- Joins a walking robot's torso to its right thigh; 50 a year.
- Datum: hip roll axis, along y; x to the robot's left (inward), y back, z up, in mm.
- Torso: y −17.2 to 18.8 at the joint; its lower outer corner sweeps a radius of 13.3. The roll horn lies at y −17.6 to −19.1, arm down. A pivot screw with a 3 mm shoulder stands in line behind. Roll: 20° inward, 90° outward.
- Hip pitch servo: axis along x at y −8.5, z −22.3; base x −18, shaft inward, motor end back. Case 22.8 × 12.2 × 23, shaft 6 from its end.
- Thigh plates: inner faces at x 13.8 and −23, the outer one on a second pivot screw. The thigh's cross block starts 29.7 below the pitch axis and reaches 14.5 behind it. Pitch: 40° back, 90° forward.
- Load: 7 N on one leg, with 0.09 N m of roll; 0.21 at stall.

Two axes at right angles meet here, so the bracket is a fork on top and a servo box below. The fork's cheeks, 4 mm at the horn and 3.3 mm at the pivot, clear the torso by 0.4 mm. The box's deck lies 14 mm under the roll axis, just outside the 13.3 mm sweep of the torso's corner.

The pitch servo goes in from below with 0.2 mm a side. Leg loads reverse at every step, so its tabs get M2 screws in captive square nuts and not threads cut in plastic. The box ends 7.7 mm under the pitch axis, 22 mm above the thigh's cross block when the leg is straight down. With the thigh 40° back, the block's rear edge still passes 5.7 mm under the box. The box is cored behind the servo to save weight.

PLA, printed underside down, with supports under the pockets' roofs. The cheeks then stand across the layers. I accept that because the roll torque acts in their own plane, where they widen toward the deck.

The model, in CadQuery:

```python
"""Right hip bracket."""

import math
import cadquery as cq

SERVO_NEAR, SERVO_FAR, SERVO_WIDE = -6, 16.8, 12.2
SERVO_TOP = 23
BOSS_TOP = 28.5
TAB_UNDER, TAB_TOP, TAB_OUT, TAB_HOLE_OUT = 18.5, 21, 4.7, 2.35
TAB_HOLES = (SERVO_NEAR - TAB_HOLE_OUT, SERVO_FAR + TAB_HOLE_OUT)
SPLINE_D = 4.8
LEAD_Z = 3  # the lead leaves the case at the shaft's end, this far above its base
HUB_D = 7
HORN_UNDER = 31.8
HORN_TOP = 33.3
HORN_REACH = 13
HORN_TIP_D = 4
FIT, GAP, LEAD_IN = 0.2, 0.4, 0.5  # a side in a pocket; between links that turn; chamfer at a mouth
CLEAR_D, ACCESS_D, ACCESS_SLOT, HEAD_BORE_D = 2.4, 4.2, 3, 4.6
HORN_FIT, BOSS_ROOM = 0.15, 0.3  # a side of a horn; over a servo's top
RIB_D, CRUSH, HORN_RIB_X = 2, 0.05, 11  # crush ribs, and how far each stands into what it grips
NUT_FLATS, NUT_THICK, NUT_SEAT = 4, 1.2, 14.4  # DIN 562 M2, and where it bears along the servo's shaft
NUT_STOP = (0.5, 0.9)  # height and length of the two shoulders in a nut's slot
SIDE_SLOT = (1.4, 4.4, 1.2)  # a blind slot's width, length and depth; the mark in the rear cheek takes its depth
LEAD_WAY, LEAD_BAY, LEAD_GROOVE, LEAD_SIDE = 4.4, 3.9, 1.7, 4.4  # a lead turns in a bay, and runs back in a groove beside the pivot
SHELL = 1.6  # round a cored pocket
PIVOT_WALL, CARRIER_TOP = 4.6, 31.4
HORN_SKIN, HORN_CHEEK, PIVOT_CHEEK, PIVOT_WEB = 1, 4, 3.3, 1.9
SHOULDER_D = 3
SHOULDER_SUNK = 1
INSERT_D = 3
PIVOT_HOLE_D, PIVOT_BORE_D = 3.2, 5
FORK_RAMP, FORK_NOSE_WIDE = 1.5, 28  # the lead-in inside a fork's noses
BASE_Y, BASE_X = 14.2, 18  # a servo's base from its link's middle: shaft forward, shaft inward
CARRIER_Y = (BASE_Y - CARRIER_TOP, BASE_Y + PIVOT_WALL)
FRONT_CHEEK = (BASE_Y - HORN_UNDER - HORN_CHEEK, BASE_Y - HORN_UNDER)
REAR_CHEEK = (CARRIER_Y[1] + GAP, CARRIER_Y[1] + GAP + PIVOT_CHEEK)
EDGE = 0.6  # chamfer on the links' edges
HIP_PITCH_Y = -8.5
HIP_DROP = 22.3
HIP_R, HIP_IN, HIP_OUT, HIP_DECK, HIP_BOTTOM, PIVOT_BOSS_D = 6.8, -11.3, 21, -14, -30, 8
HIP_POCKETS = [((-9.7, 2.2), 14.7), ((9.4, 16.6), 9.9)]  # x from and to, front
HIP_SLOT, HIP_MARK = ((14, 16), (-24.5, -14.5)), ((-5.7, -4.7), (-9.4, -6.8))  # in the rear cheek: x and z, from and to
DOWN, FORE, AFT, IN = (0, 0, -1), (0, -1, 0), (0, 1, 0), (-1, 0, 0)
SEAT = cq.Location(cq.Plane((BASE_X, HIP_PITCH_Y, -HIP_DROP), AFT, IN))
FORK = cq.Location(cq.Plane((0, BASE_Y, 0), DOWN, FORE))


def block(xs, ys, zs):
    """A box between two values on each axis."""
    size = [abs(b - a) for a, b in (xs, ys, zs)]
    return cq.Workplane(origin=(min(xs), min(ys), min(zs))).box(*size, centered=False)


def rod(d, z0, z1, x=0, y=0):
    return cq.Workplane(origin=(x, y, min(z0, z1))).circle(d / 2).extrude(abs(z1 - z0))


def belt(workplane, corners):
    """The outline of a belt laid counterclockwise round (x, y, radius) corners; radius 0 is a sharp corner."""
    runs = []
    for (x0, y0, r0), (x1, y1, r1) in zip(corners, corners[1:] + corners[:1]):
        turn = math.atan2(y1 - y0, x1 - x0) - math.acos((r0 - r1) / math.hypot(x1 - x0, y1 - y0))
        runs.append(((x0 + r0 * math.cos(turn), y0 + r0 * math.sin(turn)), (x1 + r1 * math.cos(turn), y1 + r1 * math.sin(turn))))
    outline = workplane.moveTo(*runs[0][0])
    for (_, b), (c, _) in zip(runs, runs[1:] + runs[:1]):
        outline = outline.lineTo(*b)
        if math.dist(b, c) > 1e-6:
            outline = outline.tangentArcPoint(c, relative=False)
    return outline.close()


def nut_slot(reach):
    """About the screw's axis, with the servo toward -x. The nut goes in from the servo's pocket, between two crush ribs and up to two shoulders, and the servo shuts it in; the slot runs on to the outside, for a pin to push it out."""
    half, wall, stop, zs = NUT_FLATS / 2 + FIT, FIT - TAB_HOLE_OUT, NUT_FLATS / 2 + CRUSH, (NUT_SEAT - NUT_THICK - 2 * FIT, NUT_SEAT)
    side = [(-TAB_HOLE_OUT, half + LEAD_IN), (wall, half + LEAD_IN), (wall + LEAD_IN, half), (stop, half), (stop, half - NUT_STOP[0]),
            (stop + NUT_STOP[1], half - NUT_STOP[0]), (stop + NUT_STOP[1], half), (reach, half)]
    base = cq.Workplane(origin=(0, 0, zs[0]))
    ribs = base.rarray(1, NUT_FLATS + RIB_D - 2 * CRUSH, 1, 2).circle(RIB_D / 2).extrude(zs[1] - zs[0])
    return base.polyline([(x, -y) for x, y in side] + side[::-1]).close().extrude(zs[1] - zs[0]).cut(ribs)


def servo_pocket(mouth, reach=14):
    """Room for an MG90S (22.8 x 12.2 x 28.5) that drops in sideways with its lead, with its tab grooves and screw holes."""
    ends, top = (SERVO_NEAR - FIT, SERVO_FAR + FIT), BOSS_TOP + BOSS_ROOM
    across = (-SERVO_WIDE / 2 - FIT, reach)
    long, high = ends[1] - ends[0], SERVO_TOP + FIT
    flare = (
        cq.Workplane("XZ", origin=(0, mouth - LEAD_IN, 0))
        .center(sum(ends) / 2, (SERVO_TOP - FIT) / 2)
        .rect(long, high)
        .workplane(offset=-LEAD_IN)
        .rect(long + 2 * LEAD_IN, high + 2 * LEAD_IN)
        .loft()
    )
    pocket = (
        block(ends, across, (-FIT, top))
        .union(flare)
        .union(rod(HUB_D + 2 * GAP, BOSS_TOP, CARRIER_TOP + FIT))
        .union(block((-SPLINE_D / 2 - BOSS_ROOM, SPLINE_D / 2 + BOSS_ROOM), (0, reach), (BOSS_TOP, CARRIER_TOP + FIT)))
    )
    for case_end, x, out in zip((SERVO_NEAR, SERVO_FAR), TAB_HOLES, (-1, 1)):
        pocket = (
            pocket
            .union(block((case_end, case_end + out * (TAB_OUT + BOSS_ROOM)), across, (TAB_UNDER, TAB_TOP + BOSS_ROOM)))
            # The screw head's bore opens into the pocket
            .union(block((x, x - out * ACCESS_D), (-ACCESS_SLOT / 2, ACCESS_SLOT / 2), (TAB_TOP, top)))
            .union(rod(ACCESS_D + FIT, TAB_TOP, HORN_UNDER + HORN_CHEEK, x))
            .union(rod(CLEAR_D, TAB_UNDER - 8.5, TAB_TOP, x))
            .union(nut_slot(reach).rotate((0, 0, 0), (0, 0, 1), 90 - 90 * out).translate((x, 0, 0)))
        )
    shoulder = SHOULDER_D + FIT / 2
    return (
        pocket
        .union(rod(INSERT_D, -PIVOT_WALL, 0))
        .union(rod(shoulder, -PIVOT_WALL, SHOULDER_SUNK - PIVOT_WALL))
        .union(cq.Workplane(obj=cq.Solid.makeCone(shoulder / 2 + LEAD_IN, shoulder / 2, LEAD_IN, cq.Vector(0, 0, -PIVOT_WALL))))
        # The lead's bay and groove
        .union(block((SERVO_NEAR - LEAD_BAY, SERVO_NEAR), (-LEAD_WAY / 2, reach), (-LEAD_GROOVE, LEAD_Z + LEAD_GROOVE)))
        .union(block((SERVO_NEAR, ends[1] + reach), (LEAD_SIDE - LEAD_WAY / 2 + GAP, reach), (-LEAD_GROOVE, 0)))
    )


def horn_ribs():
    """Where the crush ribs stand: on both flanks of a horn's hub and of its tip."""
    slope = math.asin((HUB_D - HORN_TIP_D) / 2 / HORN_REACH)
    off = RIB_D / 2 - CRUSH
    flank = (HUB_D / 2 + off - HORN_RIB_X * math.sin(slope)) / math.cos(slope)
    return [(x, side * y) for side in (1, -1) for x, y in ((0, HUB_D / 2 + off), (HORN_RIB_X, flank))]


def horn_pocket(nose):
    """The keyed pocket of a horn, with four crush ribs that leave it no play, and its screw's counterbore.
    A fork, whose cheeks end at nose from the axis, slides over the horn through a flared channel, and has a pivot hole in its other cheek."""
    half, seat, inside = HUB_D / 2 + HORN_FIT, HORN_TOP + HORN_SKIN, -PIVOT_WALL - GAP
    # The channel's sides meet the horn's flanks under the hub's ribs
    bend = half * math.tan(math.asin((HUB_D - HORN_TIP_D) / 2 / HORN_REACH) / 2)
    outline = [(-10, -half - 1.5, 0), (-half, -half, 0), (bend, -half, 0), (HORN_REACH, 0, HORN_TIP_D / 2 + HORN_FIT),
               (bend, half, 0), (-half, half, 0), (-10, half + 1.5, 0)]
    thick = HORN_TOP - HORN_UNDER
    ribs = cq.Workplane(origin=(0, 0, HORN_UNDER)).pushPoints(horn_ribs()).circle(RIB_D / 2).extrude(thick)
    pocket = (
        belt(cq.Workplane(origin=(0, 0, HORN_UNDER)), outline)
        .extrude(thick)
        .cut(ribs)
        .union(rod(CLEAR_D, HORN_TOP, seat))
        .union(rod(HEAD_BORE_D, seat, seat + 6))
        .union(rod(PIVOT_HOLE_D, inside, inside - PIVOT_WEB))
        .union(rod(PIVOT_BORE_D, inside - PIVOT_WEB, inside - 8))
    )
    # Lead-in ramps on both cheeks, and on the channel's floor
    for face, way, wide in ((HORN_UNDER, 1, FORK_NOSE_WIDE), (inside, -1, FORK_NOSE_WIDE), (HORN_TOP, 1, HUB_D)):
        ramp = [(FORK_RAMP - nose, face), (-FORK_RAMP - nose, face), (-FORK_RAMP - nose, face + way * 2 * LEAD_IN)]
        pocket = pocket.union(cq.Workplane("XZ").polyline(ramp).close().extrude(wide / 2, both=True))
    return pocket


def make_left_hip_bracket():
    cheek = [(0, 0, HIP_R), (HIP_IN, HIP_DECK, 0), (HIP_IN, HIP_BOTTOM, 0), (HIP_OUT, HIP_BOTTOM, 0), (HIP_OUT, HIP_DECK, 0)]
    hip = (
        belt(cq.Workplane("XZ", origin=(0, FRONT_CHEEK[0], 0)), cheek)
        .extrude(FRONT_CHEEK[0] - REAR_CHEEK[1])
        .faces("|Y").edges().chamfer(EDGE)
        .cut(block((HIP_IN, HIP_OUT), (FRONT_CHEEK[1], REAR_CHEEK[0]), (HIP_DECK, HIP_R)))
        .union(cq.Workplane(obj=rod(PIVOT_BOSS_D, -PIVOT_WALL, 0).val().moved(SEAT)))
        .cut(cq.Workplane(obj=servo_pocket(mouth=-HIP_DROP - HIP_BOTTOM).val().moved(SEAT)))
        .cut(block((HIP_IN, BASE_X - BOSS_TOP), (HIP_PITCH_Y + SERVO_NEAR - FIT, HIP_PITCH_Y + SERVO_FAR + FIT), (HIP_BOTTOM, SERVO_WIDE / 2 + FIT - HIP_DROP)))
        .cut(cq.Workplane(obj=horn_pocket(HIP_R).val().moved(FORK)))
    )
    for xs, front in HIP_POCKETS:
        hip = hip.cut(block(xs, (front, REAR_CHEEK[1] - SHELL), (HIP_BOTTOM, HIP_DECK - SHELL - GAP)))
    return (
        hip
        .cut(block(HIP_SLOT[0], REAR_CHEEK, HIP_SLOT[1]))
        .cut(block(HIP_MARK[0], (REAR_CHEEK[1] - SIDE_SLOT[2], REAR_CHEEK[1]), HIP_MARK[1]))
    )


left = make_left_hip_bracket()

result = left.mirror("YZ")
```
